During a short circuit, the current tries to blow a switch's contacts apart. In each pole two copper knives grip the fixed contacts from both sides; this part sits on the back of one knife and must turn the fault current into extra grip.
- Fault: 8 kA for 1 s, about 13.6 kA peak, shared by the two knives.
- Knife: 12 mm wide, 3 mm thick, 62 mm long, its back edges bevelled 0.6 mm deep over 1.6 mm. Its other face makes contact and must stay free.
- A 3 mm dowel passes through the middle of knife and part.
- A bow spring presses on the part's back with 28 N at 20 mm to each side of the dowel.
- The rotor's slot is 15.4 mm wide at its narrowest. From the knife's back to the slot's far wall are 3.5 mm, of which the spring needs 2.
- Fixed contacts start 23 mm from the dowel, and the part swings past them.
- Quantity: 16,000 a year.

Extra grip that grows with the current can come from magnetism: two steel channels, one round each knife, attract each other across the gap between them. That needs a soft magnetic steel, so this is DC01, blanked and formed from strip and zinc-plated.

The sheet is 1.5 mm thick, all that the spring leaves of the 3.5 mm behind the knife. The channel is 12.2 mm wide inside and 15.2 mm outside, so it fits over the knife and into the slot. Its flanges reach down 2.9 mm and end 0.1 mm short of the contact face, so they come close to the opposite plate and leave that face free. I estimate 29 N more on each knife end at the peak, still to be tested.

The flanges are 34 mm long. A tongue 10 mm wide extends the back to 42 mm, so the spring's ends land 1 mm inside its edge. The whole plate turns within a radius of 22 mm, clear of the fixed contacts.

The model, in CadQuery:

```python
"""Pinch plate. A steel channel over a knife's back, which is z = 0. The two of a pole close round the current, and a fault draws them together."""

import cadquery as cq

KNIFE_WIDE = 12
KNIFE_T = 3
PINCH_T, PINCH_R, PINCH_L, PINCH_TONGUE = 1.5, 0.8, 34, (10, 42)  # at 13.6 kA peak the steel adds about 29 N to each end, and the knives' own pull 25, against 17 of blow-off
PINCH_WIDE = KNIFE_WIDE + 0.2 + 2 * PINCH_T
KNIFE_HOLE = 3.2

LEG = KNIFE_T - 0.1

inside = (
    cq.Workplane("XY", origin=(0, 0, -LEG))
    .box(PINCH_WIDE - 2 * PINCH_T, PINCH_L, LEG, centered=(True, True, False))
    .edges("|Y and >Z")
    .fillet(PINCH_R)
)

channel = (
    cq.Workplane("XY", origin=(0, 0, -LEG))
    .box(PINCH_WIDE, PINCH_L, LEG + PINCH_T, centered=(True, True, False))
    .edges("|Y and >Z")
    .fillet(PINCH_R + PINCH_T)
    .cut(inside)
)

tongue = (
    cq.Workplane("XY")
    .box(*PINCH_TONGUE, PINCH_T, centered=(True, True, False))
    .edges("|Z")
    .fillet(1)
)

result = (
    channel.union(tongue)
    .faces(">Z")
    .workplane(origin=(0, 0, 0))
    .hole(KNIFE_HOLE)
)
```
